- Links a spray robot's shoulder to its elbow; nine cables run inside.
- Datum: shoulder axis is x, arm runs along z, mm.
- Shoulder reducer: Ø140 output at x 130, twelve M10 on Ø108, Ø10 pin at z 54. Peak 1,800 N m.
- Elbow reducer, axis z 740: Ø94 at x 132, ten M8 on Ø72, Ø8 pin 36 higher. Peak 610 N m.
- Cable elbows, flanges 62 × 84, at (246, 8, 215) and (246, 8, 610): M5 on 50 × 70.
- Shoulder stop blocks, x 80 to 120, 138 from the axis: they meet faces 18 either side of y 0, with 45 kN.
- Elbow stop block 66 × 22 × 30 at (148, 0, 650), socket 28 × 14 × 22, two M5 at y ±7: 13 kN along y.
- Hose plate: M6 at (250, ±12, 530).
- On each reducer's axis: an M12 plug, to let old grease out and a key in to the screw that draws the input gear onto its motor's shaft; O-ring 25 × 2 round it.
- Earth lead, one of the nine cables: M6 at (180, 8, 203).
- Zero marks, one at each joint, for a two-pin gauge across it: Ø4, 3 deep along z, at (94, 0, 160.5) and (138, 0, 805).
- Stay beyond x 80.
- Hosed daily; 300 a year.

The arm must be light, stiff and hollow, so I cast it in A356-T6 in sand, round one long core. Milling it would start from a 68 kg block.

It is a closed box with 7 mm walls, 170 mm wide at the shoulder and 108 at the waist. Even the full 1,800 N m at that waist gives only about 25 MPa. Running onto the shoulder stop bends the arm harder: 45,000 N × 0.138 m = 6,210 N m at the root. If all of that reached the waist it would give about 86 MPa, roughly half the alloy's yield of 165 MPa. Both reducer seats face the same way, so one set-up machines them and keeps the axes parallel. About 30 mm of metal lies under the joint screws.

The shoulder stop decides the root. A lug 36 × 60 mm takes 45 kN some 25 mm out, which gives 45,000 × 25 / (60 × 36² / 6) = 87 MPa. A buttress ties it to the root boss, and the wall behind is 20 mm thick.

A cast tongue fills the elbow block's socket, so the block is squeezed rather than sheared off its screws. Oblong ports of 34 × 60 mm let the cables in and out.

CAD program (CadQuery, mm):

```python
"""Upper arm."""

import math
import cadquery as cq


def facing(way, x=0.0, y=0.0, z=0.0):
    """The plane through a point that looks along an axis; on upright planes v points up."""
    normal, across = {"+X": ((1, 0, 0), (0, 1, 0)), "-X": ((-1, 0, 0), (0, -1, 0)), "+Z": ((0, 0, 1), (1, 0, 0))}[way]
    return cq.Plane((x, y, z), across, normal)


def offset(plane, by):
    """The plane, moved along its normal."""
    return cq.Plane(plane.toWorldCoords((0, 0, by)), plane.xDir, plane.zDir)


def polar(radius, angle):
    return radius * math.cos(math.radians(angle)), radius * math.sin(math.radians(angle))


def ring(pcd, count, start=0.0):
    return [polar(pcd / 2, start + k * 360 / count) for k in range(count)]


def corners(width, height, u=0.0, v=0.0):
    return [(u + a * width / 2, v + b * height / 2) for a, b in ((1, -1), (1, 1), (-1, 1), (-1, -1))]


def oblong(width, height, radius, u=0.0, v=0.0):
    """A rounded rectangle as an outline: the circles (u, v, r) that a band runs round, anticlockwise."""
    return [(*p, radius) for p in corners(width - 2 * radius, height - 2 * radius, u, v)]


def grown(outline, by):
    return [(u, v, r + by) for u, v, r in outline]


CENTRE = [(0, 0)]
PITCH = {5: 0.8, 6: 1.0}
CLEARANCE = {8: 9.0, 10: 11.0}
DRILL_POINT = 140

UPPER_ARM = 740
STOCK = 3  # on cast faces that are machined
DRAFT = 1.2
LEAD_IN = 0.8
CORD = 2.0
CORD_REBATE = 1.5
HUB_SEAL = 25


class Reducer:
    """A diamond dowel of diameter pin clocks the link on the output."""

    def __init__(self, output, face, output_spots, pin, pin_spot):
        self.output = output
        self.face = face
        self.output_spots = output_spots
        self.pin = pin
        self.pin_spot = pin_spot


J2_REDUCER = Reducer(140, 50, ring(108, 12, 15), 10, (0, 54))
J3_REDUCER = Reducer(94, 48, ring(72, 10), 8, (0, 36))
BRACKET_X = 80
ARM_LUG_HALF = 18
ARM_INSIDE, ARM_PARTING, ARM_WALL = 152, 163, 7
ARM_ROWS = [(-85, 85, 208), (10, 85, 224), (100, 81, 241), (200, 72, 245), (400, 58, 245), (590, 54, 242), (660, 59, 233), (730, 68, 208), (810, 70, 194)]  # along, half width, outer face
ARM_ROOM = (82, 676)
ARM_FULLNESS = (7, 10)
ROOT_FACE = facing("-X", BRACKET_X + J2_REDUCER.face - 4)
ROOT_BOSS, ROOT_POCKET, ROOT_FLOOR = 82, 68, 161
HEAD_FACE = facing("-X", 128, 0, UPPER_ARM)
HEAD_BOSS, HEAD_POCKET, HEAD_FLOOR = 68, 49, 161
ROOT_HUB, HEAD_HUB = facing("+X", ROOT_FLOOR), facing("+X", HEAD_FLOOR, 0, UPPER_ARM)
PORT_X, PORT_Y, PORTS, PORT_PAD, PORT = 246, 8, (215, 610), (62, 84), (34, 60)
PORT_FACES = [facing("+X", PORT_X, PORT_Y, z) for z in PORTS]
PORT_SPOTS = corners(50, 70)
ARM_LUG, ARM_LUG_X, ARM_LUG_BLEND = (101, 161), 84, 6  # its foot and head along the arm
BUTTRESS, BUTTRESS_X = [(0, 30, 44), (0, 144, 32)], ROOT_FACE.origin.x + 1
LUG_BACKING, LUG_BACKING_ENDS = 20, (165, 215)  # the wall there; where it begins to thin, and where it has run out
ARM_BOND, ARM_BOND_BOSS = facing("+X", 180, PORT_Y, PORTS[0] - 12), 20  # the arm's own earth screw, behind the lower port
PORT_WALL = 18
PAD_BELOW, PAD = 90, (66, 22, 30)
PAD_FACE = facing("-X", 148, 0, UPPER_ARM - PAD_BELOW)
PAD_KEY = (28, 14, 22)
PAD_SPOTS = [(-7, 0), (7, 0)]
HOSE_FACE = facing("+X", 250, 0, 530)
HOSE_SPOTS = [(-12, 0), (12, 0)]


def tangents(outline):
    """For each circle of an outline: where the band comes onto it, the middle of its arc, and where it leaves. A negative radius makes a hollow."""
    normals = []
    for (u, v, r), (p, q, s) in zip(outline, outline[1:] + outline[:1]):
        normals.append(math.atan2(q - v, p - u) - math.acos((r - s) / math.hypot(p - u, q - v)))
    arcs = []
    for (u, v, r), a, b in zip(outline, normals[-1:] + normals, normals):
        arcs.append([(u + r * math.cos(t), v + r * math.sin(t)) for t in (a, a + (b - a) % math.copysign(math.tau, r) / 2, b)])
    return arcs


def band(outline, plane):
    """The wire of a band that runs round the circles."""
    if len(outline) == 1:
        u, v, r = outline[0]
        return cq.Workplane(plane).moveTo(u, v).circle(r)
    arcs = tangents(outline)
    wire = cq.Workplane(plane).moveTo(*arcs[-1][2])
    for start, middle, end in arcs:
        wire = wire.lineTo(*start).threePointArc(middle, end)
    return wire.close()


def drafted(plane, outline, height, angle=DRAFT):
    """A cast lump that narrows away from a plane."""
    far = grown(outline, -abs(height) * math.tan(math.radians(angle)))
    wires = [band(outline, plane).val(), band(far, offset(plane, height)).val()]
    return cq.Workplane(obj=cq.Solid.makeLoft(wires, True))


def slab(plane, outline, start, end):
    return band(outline, offset(plane, start)).extrude(end - start)


def turned(profile, plane, spots):
    """A profile of (diameter, z), revolved about the plane's normal at each spot."""
    tool = cq.Workplane("XZ").polyline([(d / 2, z) for d, z in profile]).close().revolve(360, (0, 0, 0), (0, 1, 0)).val()
    return cq.Workplane(plane).newObject([tool.moved(cq.Location(plane) * cq.Location(cq.Vector(u, v, 0))) for u, v in spots])


def bore(plane, d, depth, above=0.0, fit=False):
    """A round seat or face under a plane. above: metal that stands over the plane; fit: an H7 seat with a lead-in."""
    over = above + 0.01
    mouth = [(d, -LEAD_IN), (d + 2 * LEAD_IN, 0), (d + 2 * LEAD_IN, over)] if fit else [(d, over)]
    return turned([(0, -depth), (d, -depth), *mouth, (0, over)], plane, CENTRE)


def through(plane, spots, d, depth):
    return turned([(0, -depth - 0.01), (d, -depth - 0.01), (d, 0.01), (0, 0.01)], plane, spots)


def blind(plane, spots, d, depth, drill, drilled, above=0.0):
    """Holes of diameter d in a drilling that goes on to its own depth and ends in a drill point."""
    point = drill / 2 / math.tan(math.radians(DRILL_POINT / 2))
    profile = [(0, -drilled - point), (drill, -drilled)]
    if drill != d:
        profile += [(drill, -depth), (d, -depth)]
    return turned(profile + [(d, above + 0.01), (0, above + 0.01)], plane, spots)


def tapped(plane, spots, size, depth):
    return blind(plane, spots, size, depth, round(size - PITCH[size] + 0.001, 1), depth + 3 * PITCH[size])


def clear(plane, spots, size, depth):
    return through(plane, spots, CLEARANCE[size], depth)


def reamed(plane, spot, d, depth):
    return blind(plane, [spot], d, depth, round(d - 0.2, 1), depth + 1.5)


def zero_mark(x, y, z, way="+Z"):
    """One of two holes that line up across a joint at its zero, and take a two-pin gauge"""
    return blind(facing(way, x, y, z), CENTRE, 4, 3, 4, 3, above=0.5)


def section(x, y0, y1, z0, z1, above, below, mid, slope):
    """The outline of a link across X: a full oval whose halves lean in from the parting at mid."""
    y, half, edges = (y0 + y1) / 2, (y1 - y0) / 2, []
    for high, power in ((z1 - mid, above), (z0 - mid, below)):
        lean = min(slope * abs(high), 0.6 * half)
        turns = [k * math.pi / 400 for k in range(401)]
        rise = [abs(math.sin(t)) ** (2 / power) if 0 < k < 400 else 0 for k, t in enumerate(turns)]
        fine = [cq.Vector(x, y + (half - lean * r) * math.copysign(abs(math.cos(t)) ** (2 / power), math.cos(t)), mid + high * r) for t, r in zip(turns, rise)]
        run = [0]
        for a, b in zip(fine, fine[1:]):
            run.append(run[-1] + (b - a).Length)
        points = [fine[0]]
        for k in range(1, 16):
            s = run[-1] * k / 16
            i = sum(r <= s for r in run) - 1
            points.append(fine[i] + (fine[i + 1] - fine[i]) * ((s - run[i]) / (run[i + 1] - run[i])))
        points.append(fine[-1])
        ways = [cq.Vector(0, -lean, way * high).normalized() * (run[-1] / 16) for way in (1, -1)]
        edges.append(cq.Edge.makeSpline(points, tangents=ways, parameters=[float(k) for k in range(17)], scale=False))
    return cq.Wire.assembleEdges(edges)


def barrel_end(row, depth):
    """Rows that close a link with a hub of that radius."""
    x, y0, y1, z0, z1, *rest, mid = row
    rows = []
    for f in (0.12, 0.2, 0.3, 0.4, 0.5, 0.6, 0.7, 0.8, 0.87, 0.93, 0.97, 0.99, 1):
        high = 1 - (1 - f) ** 4 * 1.3
        rows.append((x + depth * (1 - math.sqrt(1 - f * f)), y0 * f, y1 * f, mid + (z0 - mid) * high, mid + (z1 - mid) * high, *rest, mid))
    return rows


def even(rows, count):
    """Rows at even steps, on curves that pass through the given ones and never overshoot them."""
    gaps = [math.hypot(b[0] - a[0], max(abs(v - u) for u, v in zip(a[1:5], b[1:5]))) for a, b in zip(rows, rows[1:])]
    rates = [[(v - u) / h for u, v in zip(a, b)] for a, b, h in zip(rows, rows[1:], gaps)]
    slopes = [rates[0], *([2 * p * q / (p + q) if p * q > 0 else 0 for p, q in zip(a, b)] for a, b in zip(rates, rates[1:])), rates[-1]]
    out = []
    for i in range(count):
        s, k = i * sum(gaps) / (count - 1), 0
        while k < len(gaps) - 1 and s > gaps[k]:
            s, k = s - gaps[k], k + 1
        t, h = s / gaps[k], gaps[k]
        out.append([(1 + 2 * t) * (1 - t) ** 2 * a + t * (1 - t) ** 2 * h * p + t * t * (3 - 2 * t) * b + t * t * (t - 1) * h * q
                    for a, b, p, q in zip(rows[k], rows[k + 1], slopes[k], slopes[k + 1])])
    return out


def lofted(rows, at):
    """A smooth solid through rows of (x, y0, y1, z0, z1, fullness above, fullness below, parting)."""
    near = [(rows[max(k - 1, 0)], rows[min(k + 1, len(rows) - 1)]) for k in range(len(rows))]
    steep = [min(math.hypot(1, abs(b[1] - a[1]) / (b[0] - a[0])), 4) for a, b in near]
    wires = [section(*row, math.tan(math.radians(2)) * s).moved(cq.Location(at)) for row, s in zip(rows, steep)]
    return cq.Workplane(obj=cq.Solid.makeLoft(wires))


ARM_PLANE = cq.Plane((0, 0, 0), (0, 0, 1), (1, 0, 0))


def arm_rows():
    rows = [(z, -half, half, ARM_INSIDE, outer, *ARM_FULLNESS, ARM_PARTING) for z, half, outer in ARM_ROWS]
    return even(barrel_end(rows[0], rows[0][2]) + rows[1:-1] + barrel_end(rows[-1], -rows[-1][2])[::-1], 48)


def arm_lug():
    """The J2 stop lug, blended into its buttress."""
    face, (foot, head) = facing("-X", BUTTRESS_X), ARM_LUG
    lug = drafted(face, oblong(2 * ARM_LUG_HALF + 0.3, head - foot, 5, 0, (foot + head) / 2), BUTTRESS_X - ARM_LUG_X)
    lug = lug.faces("<X").edges().fillet(2)
    return (
        drafted(face, BUTTRESS, BUTTRESS_X - ARM_INSIDE - 3, angle=-12)
        .union(lug)
        .edges()
        .filter(lambda e: abs(e.Center().x - BUTTRESS_X) < 1e-3 and abs(e.startPoint().y) < ARM_LUG_HALF + 1)
        .fillet(ARM_LUG_BLEND)
    )


def arm_outside():
    inward, outward = facing("-X", ARM_PARTING), facing("+X", PORT_X - 46)
    reach = lambda x: ARM_PARTING - x + STOCK
    part = (
        lofted(arm_rows(), ARM_PLANE)
        .union(drafted(inward, [(0, 0, ROOT_BOSS - 2)], reach(ROOT_FACE.origin.x), angle=2))
        .union(drafted(inward, [(0, UPPER_ARM, HEAD_BOSS - 2)], reach(HEAD_FACE.origin.x), angle=2))
        .union(arm_lug())
        .union(drafted(inward, oblong(PAD[0] + 6, PAD[1] + 8, 6, 0, PAD_FACE.origin.z), reach(PAD_FACE.origin.x), angle=3))
        .union(drafted(offset(PAD_FACE, -0.5), oblong(PAD[0] + 6, PAD[1] + 8, 6), -6, angle=-60))
        .union(drafted(PAD_FACE, oblong(PAD_KEY[0] + 2 * STOCK, PAD_KEY[1] + 2 * STOCK, 3), PAD_KEY[2] + STOCK))
    )
    for z in PORTS:
        part = part.union(drafted(outward, oblong(PORT_PAD[0] + 5, PORT_PAD[1] + 5, 11, PORT_Y, z), 46 + STOCK, angle=3))
    part = part.union(drafted(offset(HOSE_FACE, -16), oblong(46, 24, 10), 16 + STOCK, angle=3))
    for z, radius, floor in ((0, ROOT_POCKET, ROOT_FLOOR), (UPPER_ARM, HEAD_POCKET, HEAD_FLOOR)):
        pocket = drafted(facing("+X", PORT_X), [(0, z, radius + 3)], floor + STOCK - PORT_X, angle=2)
        part = part.cut(pocket.faces("<X").edges().fillet(2))
    return part


def arm_rooms():
    """The cable way and its two ports; it leaves metal behind the stop lug, the seats and the earth screw."""
    rows = [(z, y0 + ARM_WALL, y1 - ARM_WALL, x0 + ARM_WALL, x1 - ARM_WALL, above, below, mid + ARM_WALL) for z, y0, y1, x0, x1, above, below, mid in arm_rows()]
    rows = [r for r in rows if ARM_ROOM[0] < r[0] < ARM_ROOM[1]]
    thick, run_out = LUG_BACKING_ENDS
    backing = (
        cq.Workplane("XZ")
        .polyline([
            (ARM_INSIDE, ARM_ROOM[0]),
            (ARM_INSIDE + LUG_BACKING, ARM_ROOM[0]),
            (ARM_INSIDE + LUG_BACKING, thick),
            (ARM_INSIDE + ARM_WALL - 1, run_out),
            (ARM_INSIDE, run_out),
        ])
        .close()
        .extrude(ROOT_BOSS, both=True)
    )
    core = (
        lofted(rows, ARM_PLANE)
        .cut(backing)
        .cut(drafted(offset(ARM_BOND, STOCK), [(0, 0, ARM_BOND_BOSS / 2)], ARM_INSIDE - ARM_BOND.origin.x, angle=-3))
        .cut(slab(PAD_FACE, oblong(130, 40, 4, 0, 6), -18, 0))
        .cut(slab(HOSE_FACE, oblong(44, 20, 8), -20, 0))
    )
    for face in PORT_FACES:
        core = core.cut(slab(face, oblong(PORT_PAD[0] - 2, PORT_PAD[1] - 2, 8), -PORT_WALL, 0))
        core = core.union(slab(face, oblong(*PORT, 12), -30, 8))
    return core


def arm_cuts():
    """What is machined away."""
    root_seat, head_seat, key_top = offset(ROOT_FACE, -4), offset(HEAD_FACE, -4), offset(PAD_FACE, PAD_KEY[2])
    cuts = (
        cq.Workplane()
        .add(bore(ROOT_FACE, 2 * ROOT_BOSS + 2, 0, STOCK + 0.5))
        .add(bore(ROOT_FACE, J2_REDUCER.output, 4, fit=True))
        .add(clear(root_seat, J2_REDUCER.output_spots, 10, ROOT_FLOOR + STOCK - ROOT_FACE.origin.x - 4))
        .add(bore(root_seat, HUB_SEAL + 2 * CORD, CORD_REBATE))
        .add(reamed(root_seat, J2_REDUCER.pin_spot, J2_REDUCER.pin, J2_REDUCER.pin + 1))
        .add(bore(HEAD_FACE, 2 * HEAD_BOSS + 2, 0, STOCK + 0.5))
        .add(bore(HEAD_FACE, J3_REDUCER.output, 4, fit=True))
        .add(clear(head_seat, J3_REDUCER.output_spots, 8, HEAD_FLOOR + STOCK - HEAD_FACE.origin.x - 4))
        .add(bore(head_seat, HUB_SEAL + 2 * CORD, CORD_REBATE))
        .add(reamed(head_seat, J3_REDUCER.pin_spot, J3_REDUCER.pin, J3_REDUCER.pin + 1))
        .add(slab(facing("-X", ARM_INSIDE - 1, 0, -93.5), oblong(60, 24, 10.5), -36, 0.01))  # the gate's stub
        .add(slab(key_top, oblong(PAD_KEY[0] + 16, PAD_KEY[1] + 16, 7.5), 0, STOCK + 0.5))
    )
    for side in (-1, 1):
        cuts.add(slab(PAD_FACE, oblong(32, PAD[1] + 22, 7.5, side * (PAD_KEY[0] / 2 + 16), 0), 0, PAD_KEY[2] + 0.5))
        cuts.add(slab(PAD_FACE, oblong(PAD_KEY[0] + 32, 16, 7.5, 0, side * (PAD_KEY[1] / 2 + 8)), 0, PAD_KEY[2] + 0.5))
    cuts.add(tapped(key_top, PAD_SPOTS, 5, 10))
    cuts.add(bore(ROOT_HUB, 2 * ROOT_POCKET - 6, 0, STOCK + 0.5))
    cuts.add(bore(HEAD_HUB, 2 * HEAD_POCKET - 6, 0, STOCK + 0.5))
    for hub, face in ((ROOT_HUB, ROOT_FACE), (HEAD_HUB, HEAD_FACE)):  # old grease out, a key in to the draw screws
        cuts.add(through(hub, CENTRE, 12, hub.origin.x - face.origin.x - 4 - CORD_REBATE))
    for face in PORT_FACES:
        cuts.add(slab(face, oblong(PORT_PAD[0] + 6, PORT_PAD[1] + 6, 1), 0, STOCK + 0.5))
        cuts.add(tapped(face, PORT_SPOTS, 5, 10))
    return (
        cuts.add(slab(HOSE_FACE, oblong(50, 26, 1), 0, STOCK + 0.5))
        .add(tapped(HOSE_FACE, HOSE_SPOTS, 6, 13))
        .add(bore(ARM_BOND, ARM_BOND_BOSS + 10, 0, STOCK + 0.5))
        .add(tapped(ARM_BOND, CENTRE, 6, 11))
        .add(zero_mark(ARM_LUG_X + 10, 0, ARM_LUG[1] - 0.5))
        .add(zero_mark(HEAD_FACE.origin.x + 10, 0, UPPER_ARM + HEAD_BOSS - 3))
    )


result = arm_outside().cut(arm_rooms()).cut(arm_cuts())
```
